- Covers the chuck thread on a spindle nose while work is held in a collet. The operator takes it off by hand to fit a chuck.
- Lengths run forward from the spindle's flange face, which is 69 mm across.
- Register: 57.4 mm diameter, 0 to 3.5 mm, ground; it must not be scratched.
- Relief: 52 mm diameter, 3.5 to 8.5 mm.
- Thread: 57.15 mm × 3.175 mm pitch (2¼ in × 8), 8.5 to 26.5 mm.
- Plain end: 52 mm diameter, 26.5 to 30.5 mm. The collet opens in its face, so the guard may not pass that face.
- No cutting load; it turns with the spindle among chips and coolant.
- One per head, 1,500 heads a year.

Chips in the nose thread would spoil the seat of the next chuck, so the guard covers all of it. It is turned from free-cutting steel, since it carries no load and most of the work is threading and boring.

At 30 mm long it seats on the flange and ends 0.5 mm behind the nose face, leaving the collet free. A 2.5 mm lip at the front closes in to 52.5 mm round the plain end and covers the start of the thread.

Its own thread meets the spindle's over 12 mm, nearly four turns, which is plenty for a hand-tight cover. Behind the lip 7 mm is bored clear, so the threading tool can run out. The rear is bored to 57.75 mm and passes over the ground register without touching it.

The outside is 68 mm, just inside the flange, with a 3 mm groove between two bands. Its front edge has a 2.5 mm chamfer.

CAD program (CadQuery, mm):

```python
"""Nose guard. z runs back from its front face; the face at z = 30 seats on the spindle's flange."""

import cadquery as cq

EDGE = 0.4  # chamfer on cut edges that a hand meets
PILOT_D = 52
NOSE_THREAD = (57.15, 3.175)
GUARD_D, GUARD_L, GUARD_GROOVE, GUARD_LIP = 68, 30, (15.5, 18.5), 2.5
GUARD_THREAD = (9.5, 26)


def half_section(*corners):
    """The half section of a round piece from its corners (diameter, z)."""
    return cq.Workplane("XZ").polyline([(d / 2, z) for d, z in corners]).close()


thread, clear, (start, end), (z0, z1) = NOSE_THREAD[0], NOSE_THREAD[0] + 0.6, GUARD_THREAD, GUARD_GROOVE
inner, outer = cq.selectors.RadiusNthSelector(0), cq.selectors.RadiusNthSelector(-1)

guard = half_section(
    (PILOT_D + 0.5, 0), (GUARD_D, 0), (GUARD_D, GUARD_L), (clear, GUARD_L), (clear, end), (thread, end),
    (thread, start), (clear, start), (clear, GUARD_LIP), (PILOT_D + 0.5, GUARD_LIP),
).revolve(360, (0, 0), (0, 1))
guard = guard.faces("<Z").edges(inner).chamfer(0.5)
guard = guard.faces("<Z").edges(outer).chamfer(2.5)
guard = guard.faces(">Z").edges(inner).chamfer(0.5)
guard = guard.faces(">Z").edges(outer).chamfer(0.8)

# between two knurled bands, drawn plain
groove = (
    cq.Workplane("XY", origin=(0, 0, z0))
    .circle(GUARD_D / 2 + 1)
    .circle(GUARD_D / 2 - 1)
    .extrude(z1 - z0)
)
guard = guard.cut(groove)
guard = (
    guard.edges("%CIRCLE")
    .filter(lambda e: abs(e.radius() - GUARD_D / 2) < 0.01 and z0 - 0.01 < e.Center().z < z1 + 0.01)
    .chamfer(EDGE)
)

result = guard
```
